Inside each cable recess of a robot's arm, a 40 mm harness sleeve has to be held and aimed into the hollow arm. The part stands on a flat plate. With the origin under the sleeve's middle line, y along the arm and z up from the plate, its two M5 screws are at x = −5 and +9, y = 0. At y = 14 the sleeve's middle is 28 mm up, and it dips 20° towards +y. A hose clip 9 mm wide squeezes it there to 38 mm and must not slip off sideways. Allow for a hand's pull of 200 N along the sleeve. The joint flexes the sleeve all day, so no edge may work against it endways. Two go into each robot, 600 a year.

The clip needs something flat beside the sleeve to pull against, so the bracket is an angle with a finger. It is laser-cut from 3 mm S355MC and bent once, with a 3 mm inside radius.

The foot is 38 mm long and 14 mm wide, with two 5.5 mm holes under the sleeve. The upright's face stands 19 mm from the sleeve's middle, exactly the squeezed radius, so the sleeve lies against it without being pushed aside. From the upright a finger 10 mm wide runs out at the 20° slope, and that sets the sleeve's direction.

Two nibs, each 1.5 mm high, begin 0.3 mm past the clip's edge and stop it sliding off the finger's end. A 200 N pull acts 20.5 mm beside the upright and twists it. Just under the finger the upright is only 10.6 mm wide: 4.1 N m / (0.275 × 10.6 × 3² mm³) = 156 MPa in shear. Mild steel yields at about 135. The same 4.1 N m bends the finger's root. That is 10 × 3 mm with two edges rounded, which leaves a section modulus of 14.3 mm³, so it sees about 286 MPa, and S235 yields at 235. In S235 the bracket would miss the 200 N: the neck would pass yield by about 16% and the finger by about 22%. So the steel is S355MC, which yields at 355, or about 205 in shear, and takes the same bend. The neck then reaches 76% of yield and the finger 81%. The pull still has to be tested.

Off the clip the sleeve is 40 mm again, so it presses 1 mm against the upright's face and flexes over the edges that cross it. Left square from the laser, these would chafe it. So on the sleeve's side the edge of the upright and the finger is rounded to 1 mm, all the way round from the bend up. The three inside corners are cut to a 0.3 mm radius, so that the rounding runs on through them. The nibs stay square over the 2 mm at the back, where the clip meets them.

The model, in build123d:

```python
"""Sleeve bracket, of 3 mm S355MC."""

import math
from functools import cache
from build123d import *

CLEARANCE = {3: 3.4, 4: 4.5, 5: 5.5, 6: 6.6, 8: 9, 10: 11, 12: 13.5, 16: 18}


def up(z, x=0, y=0):
    return Plane((x, y, z), x_dir=(1, 0, 0), z_dir=(0, 0, 1))


def right(y, x=0, z=0):
    """Looks to -y; sketched in x and z."""
    return Plane((x, y, z), x_dir=(1, 0, 0), z_dir=(0, -1, 0))


def fore(x, y=0, z=0):
    """Looks to +x; sketched in y and z."""
    return Plane((x, y, z), x_dir=(0, 1, 0), z_dir=(1, 0, 0))


def flat_face(edges):
    face = Face(Wire(edges))
    return face if face.normal_at().Z > 0 else -face


def outline(*corners):
    """A face with straight sides through (x, y), or (x, y, radius) where the corner is round."""
    points, ends = [Vector(*c[:2]) for c in corners], []
    for k, (p, c) in enumerate(zip(points, corners)):
        a, b = (points[k - 1] - p).normalized(), (points[(k + 1) % len(points)] - p).normalized()
        r, half = c[2] if len(c) > 2 else 0, math.acos(a.dot(b)) / 2
        ends.append((p + a * (r / math.tan(half)), p + (a + b).normalized() * (r / math.sin(half) - r), p + b * (r / math.tan(half))) if r else (p, p,
                p))
    edges = []
    for before, (start, middle, end) in zip([ends[-1], *ends], ends):
        edges += [Edge.make_line(before[2], start)] if (start - before[2]).length > 1e-6 else []
        edges += [Edge.make_three_point_arc(start, middle, end)] if start != end else []
    return flat_face(edges)


def disc(d, x=0, y=0):
    return Face(Wire.make_circle(d / 2, up(0, x, y)))


def prism(profile, z0, z1, plane=Plane.XY, mode=Mode.ADD):
    profiles = profile if isinstance(profile, list) else [profile]
    extrude([plane.offset(z0) * f for f in profiles], z1 - z0, dir=plane.z_dir, mode=mode)


def screw_holes(points, size):
    return [disc(CLEARANCE[size], x, y) for x, y in points]


SLEEVE_D_OUT = 40  # the black harness sleeve
CLIP_W = 9
BRACKET_SCREWS = [(-5, 0), (9, 0)]
BRACKET_T, BRACKET_W, BRACKET_FOOT, GRIPPED_D = 3, 14, 38, SLEEVE_D_OUT - 2
BRACKET_BACK, FINGER_W, FINGER_AT, FINGER_SLOPE = -GRIPPED_D / 2 - BRACKET_T, 10, (14, 28), -20
SLEEVE_EDGE, INSIDE_R = 1, 0.3  # the rounding that the sleeve flexes over; the inside corners that it runs through


def bracket_upright():
    """From the end of its bend, sketched in y and z. Two nibs keep the clip on the finger."""
    half, root, end = FINGER_W / 2, 2 * BRACKET_T, CLIP_W / 2 + 0.3
    nib = half + 1.5
    finger = [(-8, -half), (end, -half), (end, -nib), (end + 3, -nib), (end + 3, nib), (end, nib), (end, half), (-22, half)]
    *front, heel = (tuple((Pos(*FINGER_AT) * Rot(0, 0, FINGER_SLOPE) * Pos(*at)).position)[:2] for at in finger)
    front = [(*at, INSIDE_R) if k in (0, 1, 6) else at for k, at in enumerate(front)]
    return outline((-BRACKET_W / 2, root), (BRACKET_W / 2, root), (BRACKET_W / 2, root + 9), *front, (*heel, 4))


@cache
def make_sleeve_bracket():
    t, back, end, half = BRACKET_T, BRACKET_BACK, BRACKET_BACK + BRACKET_FOOT, BRACKET_W / 2
    with BuildPart() as p:
        prism(bracket_upright(), 0, t, fore(back))
        fillet(p.faces().sort_by(Axis.X)[-1].edges().sort_by(Axis.Z)[1:], SLEEVE_EDGE)  # all but the lowest, which joins the bend
        prism(outline((end, 0), (end, t), (back + t, t, t), (back + t, 2 * t), (back, 2 * t), (back, 0, 2 * t)), -half, half, right(0))
        prism(screw_holes(BRACKET_SCREWS, 5), 0, t, mode=Mode.SUBTRACT)
    return p.part


result = make_sleeve_bracket()
```
